Four cables pass through the hollow drive shaft of a robot's forearm and must never touch it. Distances run backward from the rear face of the hub that turns with the forearm.

- The hub has a 24 H7 bore, 26 mm long, running forward from that face. The piece is fixed there and turns with the forearm.
- The drive shaft has a 28 mm bore and runs from 64.5 to 216.5. It spins up to fifty times as fast as the forearm.
- A cover closes the space at 258, and the cables turn round in front of it.
- Cables: four of 5 mm. Each has a plug of up to 13 × 11 mm on its end, fed through one after another.
- The cables twist by 185° each way and push sideways on the open end.
- Yearly need: 300.

The space decides this tube. Inside a 28 mm spinning bore, a 25 mm outside leaves 1.5 mm all round, and a 2 mm wall leaves 21 mm for the cables. The last plug must pass beside three cables already in place. Pushed to one side, it leaves a gap nearly 8 mm deep, where three 5 mm cables lie side by side.

I make it 248 mm long. It ends at 222, 5.5 mm beyond the shaft, so a cable leaving it cannot rub on the shaft's edge. To the cover 36 mm remain for the turn.

Only the hub holds it. Bending the free end by 1.5 mm takes about 270 N, far more than the cables push.

Drawn aluminium tube needs little work: cut, faced, and chamfered inside at both ends for the cables. The hub end is turned down to 24.04 mm over 26 mm for the press fit, and the shoulder sets its depth.

The part in CadQuery (millimetres):

```python
"""Guide tube. Its open rear end is z = 0 and z runs forward; the hub's rear face lies at z = 222."""

import cadquery as cq

TUBE_PRESS = 0.04
HUB_4_BOSS = (48, 26)
TUBE_4, TUBE_4_LENGTH, TUBE_4_SEAT = (25, 2), 248, 24  # a slim plug passes its bore beside three leads

TUBE_4_BORE = TUBE_4[0] - 2 * TUBE_4[1]
TUBE_4_SHOULDER, TUBE_4_TIGHT = TUBE_4_LENGTH - HUB_4_BOSS[1], (TUBE_4_SEAT + TUBE_PRESS) / 2
TUBE_4_PROFILE = [(TUBE_4_BORE / 2, 0.6), (TUBE_4_BORE / 2 + 0.6, 0), (TUBE_4[0] / 2, 0), (TUBE_4[0] / 2, TUBE_4_SHOULDER), (TUBE_4_TIGHT, TUBE_4_SHOULDER), (TUBE_4_TIGHT, TUBE_4_LENGTH - 1.5),
                  (TUBE_4_TIGHT - 0.3, TUBE_4_LENGTH), (TUBE_4_BORE / 2 + 0.6, TUBE_4_LENGTH), (TUBE_4_BORE / 2, TUBE_4_LENGTH - 0.6)]

result = cq.Workplane("XZ").polyline(TUBE_4_PROFILE).close().revolve(360, (0, 0, 0), (0, 1, 0))
```
